- Drives a milling spindle at up to 18,000 rpm from a flat belt, at half the speed of a 15 mm motor pulley.
- Datum: shoulder of the spindle shaft; heights upwards.
- Shaft: 9.98 mm across, 13.2 mm long, with two opposite flats 0.5 mm deep from 0.2 to 5.2.
- Belt: 6 mm wide, 0.8 mm thick, running at heights 5.9 to 11.9, with 19 N in each strand.
- Torque: 0.12 N m running, 0.2 N m peak.
- Room: screw heads end 0.65 mm below the datum; a plate lies at 17.7. The corners of hexagonal posts can come within 18.8 mm of the axis.
- The motor pulley has a flange on one side only, so this one must keep the belt on.
- Yearly number: one.

Half speed from a 15 mm pulley calls for a 30 mm track. At this speed the part must run true, so it is turned in 6061-T6 with bore and track concentric.

The track is 7.5 mm wide for the 6 mm belt. It is crowned, falling 0.15 mm in radius to each edge, which centres the belt. Flanges 37 mm across stand on both sides as a backstop. They cannot grow: the posts' corners can come within 0.3 mm.

A 28 mm hub below the track takes two opposite M3 set screws at height 2.4, where they meet the shaft's flats. Being opposite, they keep the pulley in balance. Peak torque puts 0.2 N m / 5 mm = 40 N on them at the shaft's surface.

At 13.7 mm high, the pulley stays 4 mm below the plate above.

The model, in OpenSCAD:

```openscad
// Spindle pulley.

$fn = 96;
eps = 0.01;

PULLEY_SEAT_D = 10;
CROWN = 0.15;  // fall of the track's radius to each edge, which centres the belt
PULLEY_D = 30;
PULLEY_FLANGE_D = 37;
PULLEY_HUB_D = 28;
PULLEY_L = 13.7;
PULLEY_TRACK = [5.2, 12.7];
PULLEY_SCREW_Z = 2.4;
FLANGE_RIM = 1;
CROWN_STEPS = 24;

// A closed profile of [diameter, z], revolved about z.
module turned(profile) {
    rotate_extrude()
        polygon([for (p = profile) [p[0] / 2, p[1]]]);
}

// The [diameter, z] points of a belt track that falls from d by CROWN to both ends.
function crown(d, ends) =
    let (half = (ends[1] - ends[0]) / 2,
         middle = (ends[0] + ends[1]) / 2,
         r = (half * half + CROWN * CROWN) / (2 * CROWN))
    [for (i = [0 : CROWN_STEPS])
        let (z = half * (2 * i / CROWN_STEPS - 1))
        [d + 2 * (sqrt(r * r - z * z) - r), middle + z]];

PULLEY_OUTSIDE = concat(
    [[PULLEY_HUB_D, 0],
     [PULLEY_HUB_D, PULLEY_TRACK[0] - FLANGE_RIM],
     [PULLEY_FLANGE_D, PULLEY_TRACK[0] - FLANGE_RIM],
     [PULLEY_FLANGE_D, PULLEY_TRACK[0]]],
    crown(PULLEY_D, PULLEY_TRACK),
    [[PULLEY_FLANGE_D, PULLEY_TRACK[1]],
     [PULLEY_FLANGE_D, PULLEY_L]]
);

// Two opposite M3 threads in a hub of diameter d, which keep it in balance.
module set_screw_pair(d, z) {
    translate([0, 0, z])
        rotate([90, 0, 0])
            cylinder(d = 3, h = d + 2 * eps, center = true);
}

difference() {
    turned(concat(PULLEY_OUTSIDE, [[PULLEY_SEAT_D, PULLEY_L], [PULLEY_SEAT_D, 0]]));
    set_screw_pair(PULLEY_HUB_D, PULLEY_SCREW_Z);
}
```
